A cable chain hangs from a post on a palletizer's column. This part holds the chain's fixed end and shields the place where the cables turn down into it. Heights are from the post's axis, x forward of it.

- The post is an 80 mm square steel tube that runs out sideways.
- The chain's end bracket bolts up against a face at x = 58, from behind. It is 8 mm thick, with four M6 threads 50 mm apart across, at heights -30 and -6.
- First pivot: x = 30, height -78. Links are 90 mm wide and 52 deep. The first swings forward by up to 12°.
- Cables arrive from behind, under the post. Passing loads must not catch them from the front or the outer side.
- Hanging weight: 3 kg.

The bracket needs a face 18 mm ahead of the post, so the part reaches over the post's top and hangs down in front of it. It is cut from 4 mm S235, folded and welded to the post. A 30 mm lap on top is plenty for 3 kg.

The back is 90 mm wide and 100 mm high, with four 6.6 mm holes. Below it an apron runs down another 95 mm and covers the first link from the front. If it hung straight, the link would hit it, with only 2 mm between them. It flares by 20° instead, which lets the link swing about 24°, twice what it needs.

A leaf folded back from the apron's outer edge closes that side, where the cables make their turn. The inner side faces the column and stays open, so the cables can be laid in. All bends have a 4 mm inside radius.

The part in OpenSCAD (millimetres):

```openscad
/* Chain hanger. Its back lies on z = 0 and folds onto the post's top; below the knee, an apron and its folded leaf cover the first link and the cables' turn.
Here y runs up from the knee, 56 mm below the post's axis; z runs backward from the back's front face, 62 mm ahead of that axis; +x is the outer side. */

$fn = 96;
eps = 0.01;

CLEAR_6 = 6.6;
POST = 80;
POST_Z = 1658;
// its seat for the chain, forward of the post's axis, and its knee's height above the floor
HANGER_T = 4;
HANGER_X = 58;
HANGER_Z = 1602;
HANGER_LAP = 30;
// the apron flares to let the first link swing
HANGER_APRON = 95;
HANGER_FLARE = 20;
HANGER_RELIEF = 4;
HANGER_LEAF = [[-HANGER_APRON, 2 * HANGER_T], [17, 2 * HANGER_T], [36, 59], [-65, 85]];  // up the apron from the knee, and square to it
LINK_PITCH = 65;
LINK_W = 90;
CHAIN_END_Z = 850;
CHAIN_SCREWS = 50;
CHAIN_ROWS = [48, 72];
FIXED_ROWS = -CHAIN_ROWS;
CHAIN_HEADINGS = [-90, -90, -90, -88, -86, -85, -85, -85, -84, -84, -84, -84, -84, -84, -78, -43, 4, 35, 54, 69, 85, 89];

function polar(r, angle) = r * [cos(angle), sin(angle)];

function sum(v, i = 0) = i < len(v) ? v[i] + sum(v, i + 1) : 0;

function arc(centre, r, from, to) =
    let (n = ceil($fn * abs(to - from) / 360))
    [for (i = [0:n]) centre + polar(r, from + (to - from) * i / n)];

CHAIN_START_Z = CHAIN_END_Z - LINK_PITCH * sum([for (heading = CHAIN_HEADINGS) sin(heading)]);
HANGER_H = POST_Z + POST / 2 + HANGER_T - HANGER_Z;
HANGER_SCREWS = [for (row = FIXED_ROWS, s = [-1, 1]) [s * CHAIN_SCREWS / 2, CHAIN_START_Z - row - HANGER_Z]];
HANGER_SIDE = LINK_W / 2 + 2 * HANGER_T;
HANGER_TOP = HANGER_X + HANGER_T - POST / 2 + HANGER_LAP;

t = HANGER_T;

module leaf() {
    bend = [LINK_W / 2, 2 * t];
    translate([0, -HANGER_RELIEF, 0])
        rotate([90, 0, 0])
            linear_extrude(HANGER_APRON - HANGER_RELIEF)
                polygon(concat(
                    [[LINK_W / 2 - eps, 0]],
                    arc(bend, 2 * t, -90, 0),
                    [[HANGER_SIDE, 2 * t + eps], [HANGER_SIDE - t, 2 * t + eps]],
                    arc(bend, t, 0, -90),
                    [[LINK_W / 2 - eps, t]]
                ));
    translate([HANGER_SIDE - t, 0, 0])
        rotate([90, 0, 90])
            linear_extrude(t)
                polygon(HANGER_LEAF);
}

module section() {
    tip = polar(-HANGER_APRON, HANGER_FLARE);
    across = polar(t, HANGER_FLARE + 90);
    knee = [t * tan(HANGER_FLARE / 2), -t];
    fold = [HANGER_H - 2 * t, 2 * t];
    polygon(concat(
        [tip],
        arc(knee, t, 90 + HANGER_FLARE, 90),
        arc(fold, 2 * t, -90, 0),
        [[HANGER_H, HANGER_TOP], [HANGER_H - t, HANGER_TOP]],
        arc(fold, t, 0, -90),
        arc(knee, 2 * t, 90, 90 + HANGER_FLARE),
        [tip + across]
    ));
}

module hanger() {
    difference() {
        union() {
            rotate([90, 0, 90])
                linear_extrude(LINK_W, center = true)
                    section();
            rotate([HANGER_FLARE, 0, 0])
                leaf();
        }
        for (p = HANGER_SCREWS)
            translate([p[0], p[1], -eps])
                cylinder(h = t + 2 * eps, d = CLEAR_6);
    }
}

hanger();
```
